- Grips the toothed side of a timing belt's end, so that it can't pull out of its clamp.
- Belt: HTD, 3 mm pitch, 15 mm wide, teeth 1.15 mm high, with steel cords.
- The clamp's upper half presses on the belt's back. It is 16 mm long, and its two M3 x 12 screws come down 10 mm either side of the belt's centreline. They reach 5.8 mm past the teeth's root line.
- The jaw travels inside an open track 27 mm wide and must not touch its walls.
- Peak drive force on the belt: 167 N.
- 400 a year, in a dry workshop.

Friction alone would let a smooth jaw creep, so the belt's own teeth carry the load. Five grooves at 3 mm pitch fit the 16 mm length. The belt's pretension pulls on them too. Set equal to the peak drive force, so that neither run of the belt goes slack, it brings the pull to 2 x 167 = 334 N. Each tooth then takes 334 / 5 = 67 N; over a root of about 1.9 x 15 mm that is 2.3 MPa of shear.

The grooves are plain slots, 2 mm wide and 1.2 mm deep. That is just deeper than the teeth, so the belt's land lies on the jaw and is squeezed there. A straight cutter makes them, and the true tooth form isn't needed where nothing rolls.

At 26 mm wide, the jaw has 0.5 mm to each wall of the track. The two M3 threads go right through its 6 mm, so no nuts are needed in the track. It is milled from 6061-T6 bar, with grooves and threads cut from the same side, and anodised black.

CAD program (CadQuery, mm):

```python
"""Belt jaw."""

import cadquery as cq

BELT_PITCH = 3
KEEL_W = 26
ANCHOR_L = 16
JAW_SCREWS = 10
JAW_SCREW_D = 3
JAW_H, JAW_GROOVES, JAW_GROOVE_W, JAW_GROOVE_DEPTH = 6, 5, 2, 1.2

jaw = cq.Workplane("XY").rect(ANCHOR_L, KEEL_W).extrude(-JAW_H)

# HTD 3M teeth
jaw = (
    jaw.faces(">Z")
    .workplane(origin=(0, 0, 0))
    .rarray(BELT_PITCH, 1, JAW_GROOVES, 1)
    .rect(JAW_GROOVE_W, KEEL_W)
    .cutBlind(-JAW_GROOVE_DEPTH)
)

# clamp screws
jaw = (
    jaw.faces(">Z")
    .workplane(origin=(0, 0, 0))
    .pushPoints([(0, -JAW_SCREWS), (0, JAW_SCREWS)])
    .hole(JAW_SCREW_D)
)

result = jaw
```
